The time knob on a bag sealer needs a scale behind it. Operators change film several times a day and must find a setting again at a glance.

Your piece lies in a recess of the black front panel, 2.5 mm deep. Measured from the knob's axis, the recess has corners at (±38.5, −20), (±37.5, 37) and (±18, 53) mm, each rounded to 1.5 mm. A 6 mm shaft passes at the axis. A lamp collar, 11 mm across and 2 mm high, stands at (0, 30.5) and should stay proud of your surface.

The knob's skirt is 26 mm across, carries a pointer, turns 300° with the gap at the bottom, and runs 4 mm above the panel's rear plane, and so 1.5 mm above the recess floor. Dry, indoor use; 10,000 a year.

Only 1.5 mm lies between recess floor and knob, so the dial is 1 mm thick. That leaves 0.5 mm under the skirt, and the lamp collar still stands 1 mm proud.

It is cut from pale ABS sheet, which stands out against the black panel. One laser job engraves the marks and cuts the outline, so no printing tool is needed and the marks cannot rub off.

The outline follows the recess with up to 0.3 mm of play. The holes are 8 mm for the shaft and 11.5 mm round the collar.

Nine ticks divide the 300° into steps of 37.5°. They run from 15 to 21 mm radius: outside the 13 mm skirt, so always in sight, and short of the lamp hole. Each is 0.5 mm wide and 0.3 mm deep.

CAD program (OpenSCAD, mm):

```openscad
// Dial.

$fn = 96;

LAMP_V = 30.5;
TURN = 300;
TICKS = 9;
TICK_R = 18;
TICK_L = 6;
DIAL_T = 1;
DIAL_HOLE = 8;
COLLAR_D = 11;
CORNER_R = 1.5;
TICK_W = 0.5;
TICK_DEPTH = 0.3;
eps = 0.01;

// The corners [x, y] of one side, followed by those of the other.
function mirrored(half) =
    concat(half, [for (i = [len(half) - 1 : -1 : 0]) [-half[i][0], half[i][1]]]);

DIAL_OUTLINE = mirrored([[38.2, -19.7], [37.2, 36.8], [17.9, 52.7]]);

module ticks() {
    for (i = [0 : TICKS - 1])
        rotate(90 - TURN / 2 + i * TURN / (TICKS - 1))
            translate([TICK_R - TICK_L / 2, -TICK_W / 2, DIAL_T - TICK_DEPTH])
                cube([TICK_L, TICK_W, TICK_DEPTH + eps]);
}

difference() {
    linear_extrude(DIAL_T)
        difference() {
            offset(r = CORNER_R) offset(delta = -CORNER_R)
                polygon(DIAL_OUTLINE);
            circle(d = DIAL_HOLE);
            translate([0, LAMP_V]) circle(d = COLLAR_D + 0.5);
        }
    ticks();
}
```
